All the control gear of a vending machine goes on one carrier behind the freezer, reached through a rear panel. Make it so that it can be filled on the bench and put in from behind. 100 a year.

It fixes between two steel studs whose facing sides are 721.5 mm apart. They are 25 mm deep, from y 653 to 678. The freezer's back is at y 568 and needs 25 mm of air. The rear panel is at y 703. Height is free from z 350 to 650.

It carries: a board 170 x 110 with M3 holes at 160 x 100 and two more supports under its plugs; two supplies 129 x 97 x 30, M3 at 105 x 77; two mains-type terminal strips, screws 80 apart; an earth bar, M4 at 72; a dimmer, screws 68 apart; a tilt switch, 28 apart. Together about 1.5 kg. Everything must be earthed.

The load is light and the layout is mostly holes, so I make it of laser-cut sheet, 1 mm DC01. Two upright folds at the ends are not enough: the sheet between them is flat, so a plug pushed onto the board with 50 N would bend it about 10 mm. So its top and bottom edges are also folded back, 12 mm deep. That makes it some 40 times as stiff from stud to stud; the same push then bends it about 3 mm, most of it in the flat sheet between the two folds. These folds stop 3 mm short of the end flanges, which stay free to bend. I zinc plate it, because paint would insulate the earthed gear from the tray.

The face lies at y 600, 32 mm behind the freezer. Flanges 76 mm deep reach back along the studs, each held by two 4.2 mm screws at the stud's middle. They turn toward the rear panel, so that the whole tray can go in from behind. At 721.5 mm, exactly the gap between the studs, their paint alone would jam it. So it is 719.5 mm wide, 1 mm less a side; the screws then draw the flanges out to the studs. About 100 mm remains in front of that panel for gear and wiring. The tray is 260 mm high, from z 380 to 640.

Seen from the freezer, the board takes the left part and the two supplies stand one above the other at the right. The terminal strips lie between them, which keeps mains wires short and away from the board. Wires from below have to pass the lower fold, which ends at y 612. I ask the wiring's designer to lead them past it at y 616 or further back, so that even a 6 mm sheath clears it by 1 mm, and I have the fold's edge deburred. The board sits on six pressed-in standoffs in 4.2 mm holes. Small parts use tapping screws in 1.7 mm holes; the supplies and the earth bar have clearance holes.

CAD program (build123d, mm):

```python
"""Electronics tray. Its face toward the freezer lies on y = 0 here, which is y 600 in the machine; z is as in the machine."""

import math
from build123d import *

X, Y, Z = Vector(1, 0, 0), Vector(0, 1, 0), Vector(0, 0, 1)
SIDES = (-1, 1)  # left and right, or front and rear
CLEAR = {2: 2.4, 3: 3.4, 4: 4.5, 5: 5.5, 6: 6.6, 8: 9, 2.9: 3.4, 3.5: 4, 4.2: 4.8}  # clearance hole for each screw
PILOT = {2.2: 1.7, 2.9: 2.3, 3.5: 2.7, 4.2: 3.3}  # core hole for each tapping screw
TUBE = 25
DEPTH = 703
REAR_POST = 50  # deep enough for a cable duct behind the mirror
BACK = DEPTH - REAR_POST
SHEET = 1.0
PANEL_Y = 4  # the lower door's sheet lies this far back
CONSOLE_AT = (44, PANEL_Y, 741)
CONSOLE_H = 155
FREEZER_X = (-255, 425)
LID_OVER = 5
LID_X = (FREEZER_X[0] - LID_OVER, FREEZER_X[1] + LID_OVER)
ARM_T = 5
BRACKET_T = 3
SHIM, SHIMS, LID_FLOAT = (20, 104, 1), 3, 1  # none to six shims set the right bracket to the welded lid, whose right pin floats in its bush
LID_PINION_W = 6
LIMITER_FLANGE = 9
TRAY_Y, TRAY_Z = 600, (380, 640)
TRAY_PLAY, TRAY_LIP = 1, 12  # room on each side to pass between the studs; depth of the folds along its top and bottom
BOARD_HOLES = (160, 100)
BOARD_AT = (-90, 530)
SUPPLY_HOLES = (105, 77)
SUPPLIES = {24: (330, 575), 12: (330, 450)}
MAINS_STRIP_AT, LIGHT_STRIP_AT, EARTH_AT, TILT_AT, DIMMER_AT = (130, 440), (130, 560), (30, 405), (-220, 420), (40, 510)
EARTH_SCREWS = 72
DIMMER_SCREWS = 68
BOARD_POSTS = [(-19, 50), (-3, -44)]  # more standoffs, where the plugs are pushed on
STRIP_SCREWS = 80
BUSH_BORE, BUSH_D, BUSH_L, BUSH_FLANGE, BUSH_FLANGE_T = BUSH = 8, 12, 8, 16, 2  # sintered bush 8 x 12 x 8, sold 0.04 over its reamed seat and drawn to size
PARK = (-374, 502)
PLATE_T = 2
ROD_Z = 1632
CAR_HALF, CAR_IN, ROD_BUFFER = 64, 62, (30, 4)  # half length; the plates' inner faces
END_X = -PARK[0] + CAR_HALF + ROD_BUFFER[1]
CONSOLE_STRIP_AT = (140, -60)
CAR_STRIP_Z = -45
BRIDGE_STRIP_AT = (5, 70)


def facing(at, way, across=None):
    """A place at a point, with its z along way and its x along across."""
    return Plane(at, x_dir=across, z_dir=way).location


def within(place, spots):
    """The spots as seen from the piece that stands at place."""
    return [place.inverse() * spot for spot in spots]


def rounded_line(points, closed=False):
    """Lines through (a, b) points, with an arc at each point that has a radius as its third value."""
    spots, runs = [Vector(*p[:2]) for p in points], []
    for k, (spot, point) in enumerate(zip(spots, points)):
        if len(point) < 3:
            runs.append([spot])
            continue
        back, on = (spots[k - 1] - spot).normalized(), (spots[(k + 1) % len(spots)] - spot).normalized()
        half = math.radians(back.get_angle(on)) / 2
        reach, sag = point[2] / math.tan(half), point[2] / math.sin(half) - point[2]
        runs.append([spot + back * reach, spot + (back + on).normalized() * sag, spot + on * reach])
    edges = []
    for k, run in enumerate(runs):
        if len(run) == 3:
            edges.append(Edge.make_three_point_arc(*run))
        following = runs[(k + 1) % len(runs)][0]
        if (closed or k + 1 < len(runs)) and (following - run[-1]).length > 1e-6:
            edges.append(Edge.make_line(run[-1], following))
    return edges


def outline(points, plane=Plane.XY):
    """A sketch inside the points."""
    with BuildSketch(plane) as sketch:
        make_face(rounded_line(points, closed=True))
    return sketch.sketch


def shifted(points, distance, closed=True):
    """The line that runs at a distance to the left of the points: inside, where they go anticlockwise."""
    spots, out = [Vector(*p[:2]) for p in points], []
    for k, spot in enumerate(spots):
        before = (spot - spots[k - 1]).normalized() if closed or k else None
        after = (spots[(k + 1) % len(spots)] - spot).normalized() if closed or k + 1 < len(spots) else before
        before = before or after
        moved = spot + (Z.cross(before) + Z.cross(after)) * (distance / (1 + before.dot(after)))
        out.append((moved.X, moved.Y, *(radius - math.copysign(1, before.cross(after).Z) * distance for radius in points[k][2:])))
    return out


def bent(points, thickness, plane=Plane.XY):
    """The section of a sheet that lies to the left of the points. Bends have an inside radius of one thickness, unless a point gives its own."""
    line = list(points)
    for k in range(1, len(line) - 1):
        if len(line[k]) == 2:
            a, b, c = (Vector(*p[:2]) for p in line[k - 1:k + 2])
            line[k] = (*line[k], 2 * thickness if (b - a).cross(c - b).Z > 0 else thickness)
    return outline(line + shifted(line, thickness, closed=False)[::-1], plane)


def length(ends):
    return ends[1] - ends[0]


def grid(wide, high):
    return [(a * wide / 2, b * high / 2) for a in SIDES for b in SIDES]


LID_GAP = LIMITER_FLANGE + (LID_PINION_W - ARM_T) / 2  # from the left bracket to the sector
BRACKET_X = (LID_X[0] - ARM_T - LID_GAP, LID_X[1] + ARM_T + LID_FLOAT + BUSH_FLANGE_T)  # the lid brackets' inner faces
STUD_X = (BRACKET_X[0] - BRACKET_T, BRACKET_X[1] + BRACKET_T + SHIMS * SHIM[2])  # the rear studs' inner faces
STUD_Y = BACK + TUBE / 2
TRAY_X = (STUD_X[0] + TRAY_PLAY, STUD_X[1] - TRAY_PLAY)  # the flanges' outer faces, before the screws draw them to the studs
CONSOLE = Pos(CONSOLE_AT)


def on_tray(at):
    return facing((at[0], TRAY_Y + SHEET, at[1]), Y, -X)


TRAY_SCREWS = [facing((x - side * SHEET, STUD_Y, z), X * -side) for side, x in zip(SIDES, TRAY_X) for z in (TRAY_Z[0] + 25, TRAY_Z[1] - 25)]
STANDOFFS = [on_tray(BOARD_AT) * Pos(x, y, -SHEET) for x, y in grid(*BOARD_HOLES) + BOARD_POSTS]
SUPPLY_SCREWS = [on_tray(at) * facing((x, y, -SHEET), -Z) for at in SUPPLIES.values() for x, y in grid(*SUPPLY_HOLES)]
EARTH_BAR_SCREWS = [on_tray(EARTH_AT) * facing((side * EARTH_SCREWS / 2, 0, -SHEET), -Z) for side in SIDES]
DIMMER_SCREW_PLACES = [on_tray(DIMMER_AT) * Pos(side * DIMMER_SCREWS / 2, 0, 2) for side in SIDES]
BRIDGE = Pos(0, PARK[1], ROD_Z)
CARRIAGE = Pos(*PARK, ROD_Z)
TERMINAL_STRIPS = [on_tray(MAINS_STRIP_AT), on_tray(LIGHT_STRIP_AT), BRIDGE * facing((-END_X - PLATE_T, *BRIDGE_STRIP_AT), -X, Y),
    CARRIAGE * facing((0, CAR_IN, CAR_STRIP_Z), -Y, X),
                   CONSOLE * Pos(*CONSOLE_STRIP_AT, SHEET - CONSOLE_H)]
TERMINAL_SCREWS = [strip * Pos(side * STRIP_SCREWS / 2, 0, 6.4) for strip in TERMINAL_STRIPS for side in SIDES]
SHEET_SCREWS = TERMINAL_SCREWS[:4]
TILT_SCREWS = [on_tray(TILT_AT) * Pos(side * 14, 0, 2) for side in SIDES]

place = Pos(0, TRAY_Y, 0)
reach = BACK + TUBE - 2 - TRAY_Y
zone = 2 * SHEET  # what a bend takes up
with BuildPart() as tray:
    extrude(bent([(TRAY_X[0], reach), (TRAY_X[0], 0), (TRAY_X[1], 0), (TRAY_X[1], reach)], SHEET, Plane.XY.offset(TRAY_Z[0] + zone)), length(TRAY_Z) - 2 * zone)
    # the face with its top and bottom folds, which end clear of the flanges
    extrude(bent([(TRAY_LIP, TRAY_Z[1]), (0, TRAY_Z[1]), (0, TRAY_Z[0]), (TRAY_LIP, TRAY_Z[0])], SHEET, Plane.YZ.offset(TRAY_X[0] + zone + 2)),
        length(TRAY_X) - 2 * (zone + 2))
    for diameter, spots in ((CLEAR[4.2], TRAY_SCREWS), (4.2, STANDOFFS), (CLEAR[3], SUPPLY_SCREWS), (CLEAR[4], EARTH_BAR_SCREWS)):
        with Locations(*within(place, spots)):
            Hole(diameter / 2, 2)
    with Locations(*within(place, SHEET_SCREWS + TILT_SCREWS + DIMMER_SCREW_PLACES)):
        Hole(PILOT[2.2] / 2, 9)

result = tray.part
```
